Seal a terminal box to the round top of a motor shell, 82.5 mm in radius, against splash and dust.

The box is 120 mm long and 63 mm wide. Its end walls are cut to the shell's curve, 1.5 mm above it. Its side flanges are flat, tangent to that curve at the screws, and bend up into the walls 8.9 mm inside the screw line. From the box's centre, with x toward the drive end, its screws sit 28° each side of the top at x = 0 and −42 mm. Around each, a collar of 6.1 mm diameter stops the flange 1.5 mm above the shell. The flanges run 4.2 mm past the screw centres and also have an empty 4.6 mm notch at x = 42.

Inside the box, keep clear a lead bushing of 25 mm diameter at x = −37.5 and an earth terminal of 13 mm at x = −12.5, both on the top line. The seal is fitted before the box and may show at its edge. 20,000 a year.

The gap on the curved, painted surface is set by the collars: 1.5 mm at the screw line and under the end walls, growing to 2.0 mm where the flat flanges bend up. A soft sheet that bends to the shell is enough. Closed-cell foam of 2.4 mm is squeezed 37% at the screw line and end walls, 35% just inside the notches and 18% at the bend. It is cut flat with a steel-rule die.

The outline is 126 mm long and reaches 31.5° each side, so it shows slightly all round and a small misplacement still seals. The window is 104 mm long and 19° to each side. That clears the bushing by 2 mm and leaves 11 mm strips under the end walls.

At the screws, 6.5 mm notches let the collars pass and land on the shell. They open to the outer edge, leaving nearly 10 mm of foam between notch and window, of which the flat flange presses 8.9 − 3.25 = 5.6 mm. The notches at x = 42 match the flange's 4.6 mm. With no screw there, the squeeze at that end depends on the box's stiffness and should be tested.

The part in build123d (millimetres):

```python
"""Box gasket, drawn unsqueezed. The shell's axis is z, with its top toward x; z = 0 is the box's centre, and z runs toward the drive end, as the brief's x does."""

from math import cos, radians, sin
from build123d import *

SHELL_R = 82.5
FLANGE_ANGLE, FLANGE_EDGE, FLANGE_CORNER, NOTCHES = 28, 4.2, 6, (-42, 0, 42)
GASKET_WINDOW = (19, 104)
COLLAR_HOLE = 6.5
FOAM, GASKET_ANGLE, GASKET_LONG = 2.4, 31.5, 126
SCREW_HOLE = 4.6


def polar(r, angle):
    return r * cos(radians(angle)), r * sin(radians(angle))


def radial(r, angle, z):
    """A place on the cylinder of radius r: its z points outward, its x along the motor."""
    return Plane((*polar(r, angle), z), x_dir=(0, 0, 1), z_dir=(*polar(1, angle), 0)).location


def saddle(spread, long, thick, corner):
    """A rectangle with round corners that lies on the shell, spread degrees to each side of the top."""
    with BuildPart() as sheet:
        with BuildSketch(Plane.XZ.rotated((0, 0, -spread))):
            with Locations((SHELL_R + thick / 2, 0)):
                Rectangle(thick, long)
        revolve(axis=Axis.Z, revolution_arc=2 * spread)
        fillet(sheet.edges().sort_by(SortBy.LENGTH)[:4], corner)
    return sheet.part


GASKET_NOTCHES = list(zip(NOTCHES, (COLLAR_HOLE, COLLAR_HOLE, SCREW_HOLE)))

with BuildPart() as gasket:
    add(saddle(GASKET_ANGLE, GASKET_LONG, FOAM, FLANGE_CORNER))
    add(saddle(*GASKET_WINDOW, FOAM, FLANGE_CORNER), mode=Mode.SUBTRACT)
    for side in (1, -1):
        with BuildSketch(Plane(radial(SHELL_R, side * FLANGE_ANGLE, 0))):
            for x, wide in GASKET_NOTCHES:
                with Locations((x, -side * FLANGE_EDGE)):
                    SlotCenterToCenter(2 * FLANGE_EDGE, wide, rotation=90)
        extrude(amount=2 * FOAM, both=True, mode=Mode.SUBTRACT)

result = gasket.part
```
